Keep grinding dust out of the gap between a fixed holder and the floating spindle that sticks out below it. Measure down from the holder's lower rim, Ø80. Under it is a cap with a groove, Ø74 and 3 mm wide, behind a Ø77 flange that ends at 7 mm. The cap's nose, Ø62, ends at 13 mm. Round it six screw heads, Ø5.5 on a circle of Ø69, stand under the flange down to 10 mm.

The spindle body is Ø30. It tilts 5° to any side about a point 7 mm above the rim, and can move 5 mm upward. The boot should hinder this as little as possible, since the spindle's side force at the lowest air pressure is only 7 N with its weight left out, and about 4 N with the nose up. A few litres of air a minute come out through the groove and must be able to leave there. Oil mist and grease are present. A fitter pulls the boot off and pushes it back by hand. Stay within 35 mm of the rim. Volume is 500 a year.

It has to stretch over a flange by hand, resist oil and add little force, so it is soft nitrile of 40 Shore A. A two-part compression mould that parts at the rim is affordable at 500 a year, and the soft part peels off the core.

The bead is moulded Ø72.4, 1.6 mm under its groove, so it grips. It starts 0.4 mm below the holder's rim and leaves a seam for the air. The cup is Ø76 inside, 1 mm under the flange, and its floor lies 14 mm down, clear of the cap's nose.

From there a step of Ø54 with a 1 mm wall runs down to 21 mm and turns in to the spindle. This thin fold does the moving: at the collar the body swings about 3 mm sideways. The collar is Ø34 outside and Ø28.4 inside, so it holds on the Ø30 body without a clip. The boot ends 28.5 mm below the rim. Its added force at full tilt, estimated at some 4 N with the rear boot, is as much as the spindle's lowest side force with the nose up, and needs a test.

CAD program (CadQuery, mm):

```python
"""Front boot."""

import cadquery as cq

BODY_D = 30  # the spindle body, which the collar grips
BEAD_W = 3
FRONT_GROOVE_D = 74
CAP_D = 77
BOOT_WALL, BOOT_SHOULDER_R, COLLAR_D, SEAM_W = 1, 6, 34, 0.4  # 40 Shore A
BEAD_STRETCH, COLLAR_STRETCH, CUP_STRETCH = 1.6, 1.6, 1  # moulded so much smaller than their seats
FRONT_BOOT_D, FRONT_BOOT_END_D, FRONT_CUP_L = 79, 78, 15
FOLD_D, FOLD_L, FOLD_R, FRONT_BOOT_L = 54, 21, 3.5, 28.5


def half_section(*corners):
    """Half the section of a round piece. A corner is (diameter, z), with a third size if it is rounded."""
    points = [(d / 2, z) for d, z, *_ in corners]
    sketch = cq.Sketch().polygon(points + points[:1])
    for d, z, *size in corners:
        if size:
            corner = cq.selectors.NearestToPointSelector((d / 2, z, 0))
            sketch = sketch.reset().vertices(corner).fillet(size[0])
    return sketch.reset()


wall, bead, grip = BOOT_WALL, FRONT_GROOVE_D - BEAD_STRETCH, BODY_D - COLLAR_STRETCH
cup = CAP_D - CUP_STRETCH
section = half_section(
    (grip, -FRONT_BOOT_L), (COLLAR_D, -FRONT_BOOT_L, 0.5), (COLLAR_D, -FOLD_L, 1), (FOLD_D, -FOLD_L, FOLD_R),
    (FOLD_D, -FRONT_CUP_L, 1.5), (FRONT_BOOT_END_D, -FRONT_CUP_L, BOOT_SHOULDER_R), (FRONT_BOOT_D, -SEAM_W),
    (bead, -SEAM_W, 0.5), (bead, -BEAD_W), (cup, -BEAD_W), (cup, wall - FRONT_CUP_L, BOOT_SHOULDER_R - wall),
    (FOLD_D - 2 * wall, wall - FRONT_CUP_L, 1.5 + wall), (FOLD_D - 2 * wall, wall - FOLD_L, FOLD_R - wall),
    (grip, wall - FOLD_L, 1))
boot = cq.Workplane("XZ").placeSketch(section).revolve(360, (0, 0, 0), (0, 1, 0))

result = boot
```
